Clean nitrogen, 140 l/min at up to 2.4 bar, is heated to about 100 C before it reaches wafers. Your part is the housing round the heater. Datum: its front face, z = 0, on the heater's axis.

- In front: a flange with four M4 screws on a 29 mm square, reaching in about 6 mm, and an O-ring of 28 x 2 mm in the flange's own groove.
- Inside: a finned core, 24.9 mm in diameter, ends at z = 78 and must be stopped there. It slides out forward for cleaning.
- From the rear: a cartridge heater of 9.5 mm diameter with a G3/8 thread. It reaches 108 mm from its seat, and its tip belongs at z = 10.
- From one side: a G1/4 hose fitting, behind the core.
- A thermostat with an M4 stud, 5 mm long, sits flat on the outside near z = 45.

All inner surfaces must be polished like the rest of the gas path. 300 a year.

Hot, clean gas and a polished inside point to 316L. I start from 38.1 mm square bar: its flats give the hose fitting and the thermostat a seat without extra milling.

The cartridge sets the length: 10 + 108 = 118 mm. The bore is stepped. It is 25 mm to z = 78, where a shoulder stops the core, then 22 mm for a 10 mm long plenum, then 15 mm round the cartridge. The G1/4 port enters at z = 96, so the gas spreads round the plenum before it meets the fins.

Ahead of the rear thread every step widens toward the front, so the core slides out. The bore is open from end to end, which lets an electropolishing cathode pass through.

The thinnest main wall is 6.55 mm. At 2.4 bar the hoop stress is 0.24 x 12.5 / 6.55 = 0.5 MPa, so pressure is no concern. The thermostat's thread is 7 mm deep. It sits 9 mm off the middle of its face, where the wall is about 10 mm thick, so it stays blind.

Boring and end threads are done on the lathe; side ports and screw holes follow in a jig.

The model, in build123d:

```python
"""Heater body. Gas enters at the side, and runs forward round the core and out through the flange. It unscrews from the flange, and the core slides out for cleaning."""

from build123d import *

LEAD_IN = 0.8
G14 = 13.16
G38 = 16.66
HEATER_BAR = 38.1
HEATER_L = 118
HEATER_PORT = 96
CARTRIDGE_THREAD_L = 15
THERMOSTAT_DEPTH = 7
HEATER_BORE = 15
THERMOSTAT_AT = (-9, 45)
BODY_SCREWS, BODY_SCREW_DEPTH = [(x, y) for y in (-14.5, 14.5) for x in (-14.5, 14.5)], 10
CORE_SEAT = 25
CORE_L = 78
PLENUM = (22, 10)


def aimed(point, way, x=None):
    """A place at point whose z axis points along way."""
    return Location(Plane(point, x_dir=x, z_dir=way))


CUT = Mode.SUBTRACT


def post(d, z0, z1, at=((0, 0),), mode=Mode.ADD):
    with Locations(*[(x, y, (z0 + z1) / 2) for x, y in at]):
        Cylinder(d / 2, abs(z1 - z0), mode=mode)


def bore(d, z0, z1, at=((0, 0),)):
    post(d, z0, z1, at, CUT)


def block(size, z0, z1, at=((0, 0),), r=0, mode=Mode.ADD):
    with BuildSketch(Plane.XY.offset(z0), mode=Mode.PRIVATE) as outline:
        with Locations(*at):
            RectangleRounded(*size, r) if r else Rectangle(*size)
    extrude(outline.sketch, z1 - z0, mode=mode)


def drill(d, depth, way, *points):
    """Holes that enter at points on a face that looks along way."""
    with Locations(*[aimed(point, way) for point in points]):
        Cylinder(d / 2, depth, align=(Align.CENTER, Align.CENTER, Align.MAX), mode=CUT)


def turned(*profile, mode=Mode.ADD):
    """Revolves a profile of (diameter, z) about z."""
    with BuildSketch(Plane.XZ, mode=Mode.PRIVATE) as half:
        Polygon(*[(d / 2, z) for d, z in profile], align=None)
    revolve(half.sketch, Axis.Z, mode=mode)


with BuildPart() as body:
    block((HEATER_BAR, HEATER_BAR), 0, HEATER_L)
    bore(HEATER_BORE, 0, HEATER_L)
    bore(PLENUM[0], 0, CORE_L + PLENUM[1])
    turned((0, 0), (CORE_SEAT + 2 * LEAD_IN, 0), (CORE_SEAT, LEAD_IN), (CORE_SEAT, CORE_L), (0, CORE_L), mode=CUT)
    bore(4, 0, BODY_SCREW_DEPTH, BODY_SCREWS)
    bore(G38, HEATER_L - CARTRIDGE_THREAD_L, HEATER_L)
    drill(G14, HEATER_BAR / 2, (-1, 0, 0), (-HEATER_BAR / 2, 0, HEATER_PORT))
    drill(4, THERMOSTAT_DEPTH, (0, 1, 0), (THERMOSTAT_AT[0], HEATER_BAR / 2, THERMOSTAT_AT[1]))

result = body.part
```
